- Carries the three left road wheels and the sliding front idler of a tracked mower.
- Datum: x rearward from the middle wheel, y from the track's middle toward the body, z from the ground.
- Wheel axles at x -300, 0 and 300, z 110, held by M10 bolts between faces at y 64 and -64. Wheels are 160 across and 106 wide.
- An outer plate lies against y -64, with M6 screws at x -364, -202 and -37, z 191.
- Body bolts M8 at x 135 and 242, z 180, on the y 67 side; a bracket from the body joins it from x -257 to 13.
- The idler's fork slides on a level face at z 206, clamped by two M8 bolts at x -360, y ±26. The idler, 124 across and 24 wide, centre z 235, moves back to x -431.
- A sprocket above x 163 drops mud.
- Worst load: the machine's whole 1.9 kN on one wheel.
- Mud, stones, wet. Yearly need: 300.

Wheels, idler and body all refer to this piece, so I fold it from one blank of 3 mm S355: a deep inner leg, a flat top and a 24 mm outer lip. Laser cutting places the axle and bolt holes in one setting.

- The inner leg drops in 33 mm lobes round the axles. With 1.9 kN on a wheel, each side takes half: 950 / (3 × 10) = 32 MPa at the bolt hole.
- The top's underside is at z 203, 13 mm above the wheels.
- The lip takes M6 clinch nuts, as its inside is hard to reach once the wheels are in.
- A notch 16 deep and 30 wide in the front edge lets the idler slide back with 3 mm each side.
- A 190 x 56 mm window under the sprocket lets mud fall through.

Two slots of 180 x 32 mm lie between the wheels in the inner leg.

The part in OpenSCAD (millimetres):

```openscad
// Left beam. y = 0 is the middle of the track.

$fn = 96;
eps = 0.1;

SIDES = [-1, 1];
CLEAR_8 = 9;  // clearance holes, by thread
CLEAR_10 = 10.5;
CLINCH_6 = 8.7;  // self-clinching nut: shank
BAND_T = 15;
LUG_H = 15;
WHEEL_R = 80;
WHEEL_PITCH = 300;
WHEEL_Z = LUG_H + BAND_T + WHEEL_R;
WHEEL_X = [-WHEEL_PITCH, 0, WHEEL_PITCH];
IDLER_W = 24;
PLATE_T = 3;
BEAM_HALF = 64;
BEAM_Z = 206;
BEAM_X0 = -385;
BEAM_X1 = 283;
BEAM_LIP_Z = 182;
LOBE_R = 33;
LOBE_FILLET = 22;
PLATE_SCREWS = [for (x = [-364, -202, -37]) [x, 191]];
BEAM_BOLTS = [[135, 180], [242, 180]];
BEAM_WINDOW = [180, 32];  // between the wheels
BEAM_WINDOW_Z = 142;
FORK_BOLT_X = -360;
FORK_BOLT_Y = 26;
knee = BEAM_Z - 16;

function polar(radius, angle, centre = [0, 0]) =
    centre + radius * [cos(angle), sin(angle)];

// The angle at which a belt, running anticlockwise, leaves wheel a for wheel b; wheels are [u, v, radius].
function leave(a, b) =
    atan2(b[1] - a[1], b[0] - a[0])
    - acos((a[2] - b[2]) / norm([b[0] - a[0], b[1] - a[1]]));

module rounded_rectangle(width, height, radius) {
    offset(r = radius)
        square([width - 2 * radius, height - 2 * radius], center = true);
}

module slot(length, width) {
    hull()
        for (s = SIDES)
            translate([s * (length - width) / 2, 0])
                circle(d = width);
}

// A block from y0 to y1 with its two top corners rounded.
module arch(y0, y1, bottom, top, radius) {
    hull() {
        translate([y0, bottom])
            square([y1 - y0, 1]);
        for (y = [y0 + radius, y1 - radius])
            translate([y, top - radius])
                circle(radius);
    }
}

// The section of the bent sheet, with a short leg on the plate's side.
module section() {
    difference() {
        arch(-BEAM_HALF, BEAM_HALF + PLATE_T, BEAM_LIP_Z, BEAM_Z, 2 * PLATE_T);
        arch(-BEAM_HALF + PLATE_T, BEAM_HALF, BEAM_LIP_Z - eps, BEAM_Z - PLATE_T, PLATE_T);
        translate([BEAM_HALF - eps, BEAM_LIP_Z - eps])
            square([PLATE_T + 2 * eps, knee - BEAM_LIP_Z + eps]);
    }
}

// A track plate with a lobe round each axle; its top edge runs into the bent sheet.
module lobed() {
    front = [WHEEL_X[0], WHEEL_Z, LOBE_R];
    rear = [WHEEL_X[2], WHEEL_Z, LOBE_R];
    front_axle = [front[0], front[1]];
    rear_axle = [rear[0], rear[1]];
    nose = leave([BEAM_X0, knee, 0], front);
    tail = leave(rear, [BEAM_X1, knee, 0]);

    difference() {
        union() {
            polygon([
                [BEAM_X1, knee],
                [BEAM_X1, knee + eps],
                [BEAM_X0, knee + eps],
                [BEAM_X0, knee],
                polar(LOBE_R, nose, front_axle),
                front_axle,
                rear_axle,
                polar(LOBE_R, tail, rear_axle)
            ]);
            // lobes, filleted into the lower edge
            offset(r = -LOBE_FILLET) offset(delta = LOBE_FILLET) {
                translate([-WHEEL_PITCH, WHEEL_Z])
                    square([2 * WHEEL_PITCH, LOBE_R]);
                for (x = WHEEL_X)
                    translate([x, WHEEL_Z])
                        circle(LOBE_R);
            }
        }
        for (x = WHEEL_X)
            translate([x, WHEEL_Z])
                circle(d = CLEAR_10);
    }
}

module side_plate() {
    translate([0, BEAM_HALF + PLATE_T, 0])
        rotate([90, 0, 0])
            linear_extrude(PLATE_T)
                difference() {
                    lobed();
                    for (p = BEAM_BOLTS)
                        translate(p)
                            circle(d = CLEAR_8);
                    for (s = SIDES)
                        translate([s * WHEEL_PITCH / 2, BEAM_WINDOW_Z])
                            slot(BEAM_WINDOW[0], BEAM_WINDOW[1]);
                }
}

module lip_holes() {
    translate([0, -BEAM_HALF + PLATE_T + eps, 0])
        rotate([90, 0, 0])
            linear_extrude(PLATE_T + 2 * eps)
                for (p = PLATE_SCREWS)
                    translate(p)
                        circle(d = CLINCH_6);
}

module top_openings() {
    translate([0, 0, BEAM_Z - PLATE_T - eps])
        linear_extrude(PLATE_T + 2 * eps) {
            for (s = SIDES)
                translate([FORK_BOLT_X, s * FORK_BOLT_Y])
                    circle(d = CLEAR_8);
            translate([150, 0])
                rounded_rectangle(190, 56, 14);  // mud from the sprocket falls through
            translate([BEAM_X0, 0])
                rounded_rectangle(32, IDLER_W + 6, 4);  // the idler slides back into this notch
        }
}

difference() {
    union() {
        translate([BEAM_X0, 0, 0])
            rotate([90, 0, 90])
                linear_extrude(BEAM_X1 - BEAM_X0)
                    section();
        side_plate();
    }
    lip_holes();
    top_openings();
}
```
